A wafer robot's vacuum valves and interface board need a common carrier, so that they can be fitted and piped on the bench.

- Datum: the middle of its four M4 fixing points, at x = ±103, z = ±120, all in one upright plane.
- Valve manifold, 52 × 46: two M4 through-screws at x = 24 and 64, z = 127.5.
- Board, 110 × 80, centred on x = −38, z = 25: M3 standoffs at ±51 and ±36 from its middle.
- Cable tie mounts, one M4 each: (20, −130), (44, −45), (76, −125), (84, 25).
- Clamp that earths the cable screens: M4 at (−48, −89).
- The lift carriage passes 7 behind the fixing plane. Side covers stand at x = ±111, and the roof is at z = 193.
- Load: about 0.3 kg of equipment, 3 N, standing still.
- Dry indoor air, 15 to 35 °C. Yearly need: 300.

All four fixings lie in one plane and the load is only about 3 N, so a flat sheet is enough. It is laser-cut from 5052-H32, 2.66 thick, with no bends.

At 218 × 280 it takes in every fixing and the whole manifold, and stays 2 clear of the covers at each side. The corners are rounded to 5.

Manifold and board get clearance holes, 4.5 and 3.4, because their screws and standoffs are secured by nuts behind. The four tie mounts and the screen clamp get M4 threads. The sheet gives these fewer than four turns, so they too are backed by nuts. An M4 nut is 3.2 high, which fits in the 7 left before the carriage.

The sheet is anodised. The seats of the clamp and of the four fixings are masked, since a screen cannot be earthed through an oxide layer.

The model, in build123d:

```python
"""Service plate, drawn flat: y stands for the brief's z, the fixing plane is z = 0 and the equipment's side faces +z.

The heights listed below count from a level 375 under the brief's datum; `lowered` takes that off."""

import math
from build123d import *

CENTRE = [(0, 0)]


def grid(xs, ys):
    return [(x, y) for x in xs for y in ys]


def pair(offset, middle=0):
    return middle - offset, middle + offset


CLEAR = {2.5: 2.9, 3: 3.4, 4: 4.5, 5: 5.5, 6: 6.6}
LID_SHEET = 2.66
FRAME_ROW = 103
SERVICE_Z, SERVICE_SIZE = 375, (218, 280)  # the plate behind the front cover that carries valves and board
SERVICE_SPINE_SCREWS, SERVICE_STAY_SCREWS = (grid([x], pair(120, SERVICE_Z)) for x in pair(FRAME_ROW))
MANIFOLD_AT = (44, 482)
BOARD_AT = (-38, 400)
BOARD_SIZE = (110, 80, 1.6)
BOARD_HOLES = grid(pair(BOARD_SIZE[0] / 2 - 4), pair(BOARD_SIZE[1] / 2 - 4))
MANIFOLD_HOLES = grid(pair(20), [-20.5])
SERVICE_MOUNTS = {"board_low": (20, 245, 90), "valves": (MANIFOLD_AT[0], 330, 0), "valves_low": (76, 250, 0), "sensor": (84, 400, 0)}  # x, z, turn
SERVICE_TIES = [(x, z) for x, z, _ in SERVICE_MOUNTS.values()]
SCREEN_CLAMP_AT = (-48, 286)


def rod(d, z0, z1, at=CENTRE, on=Plane.XY, mode=Mode.ADD):
    """Cylinders between two levels of the plane `on`."""
    with Locations(*[on.location * Pos(x, y, (z0 + z1) / 2) for x, y in at]):
        Cylinder(d / 2, abs(z1 - z0), mode=mode)


def bore(d, z0, z1, at=CENTRE, on=Plane.XY):
    rod(d, z0, z1, at, on, Mode.SUBTRACT)


def slab(face, z0, z1, on=Plane.XY, mode=Mode.ADD):
    """A flat outline extruded between two levels of the plane `on`."""
    extrude(on.offset(min(z0, z1)).location * face, amount=abs(z1 - z0), dir=on.z_dir, mode=mode)


def joined(bends):
    """A face from corners, each one point or the three points of an arc, with straight lines between."""
    edges = []
    for bend, following in zip(bends, bends[1:] + bends[:1]):
        if len(bend) == 3:
            edges.append(Edge.make_three_point_arc(*bend))
        if (Vector(bend[-1]) - Vector(following[0])).length > 1e-6:
            edges.append(Edge.make_line(bend[-1], following[0]))
    return Face(Wire(edges))


def outline(*corners):
    """A polygon through (x, y) or (x, y, corner radius)."""
    bends = []
    for k, corner in enumerate(corners):
        here = Vector(corner[:2])
        if len(corner) == 2 or not corner[2]:
            bends.append([here])
            continue
        back, ahead = ((Vector(corners[(k + step) % len(corners)][:2]) - here).normalized() for step in (-1, 1))
        half = math.acos(back.dot(ahead)) / 2
        run, bulge = corner[2] / math.tan(half), corner[2] / math.sin(half) - corner[2]
        bends.append([here + back * run, here + (back + ahead).normalized() * bulge, here + ahead * run])
    return joined(bends)


def oblong(xs, ys, radius=0):
    return outline((xs[0], ys[0], radius), (xs[1], ys[0], radius), (xs[1], ys[1], radius), (xs[0], ys[1], radius))


def lowered(points, level):
    return [(u, z - level) for u, z in points]


def around(middle, points):
    return [(middle[0] + x, middle[1] + y) for x, y in points]


with BuildPart() as plate:
    slab(oblong(pair(SERVICE_SIZE[0] / 2), pair(SERVICE_SIZE[1] / 2), 5), 0, LID_SHEET)
    bore(CLEAR[4], 0, LID_SHEET, lowered(SERVICE_SPINE_SCREWS + SERVICE_STAY_SCREWS + around(MANIFOLD_AT, [(x, -y) for x, y in MANIFOLD_HOLES]), SERVICE_Z))
    bore(CLEAR[3], 0, LID_SHEET, lowered(around(BOARD_AT, BOARD_HOLES), SERVICE_Z))
    bore(4, 0, LID_SHEET, lowered([*SERVICE_TIES, SCREEN_CLAMP_AT], SERVICE_Z))  # M4

result = plate.part
```
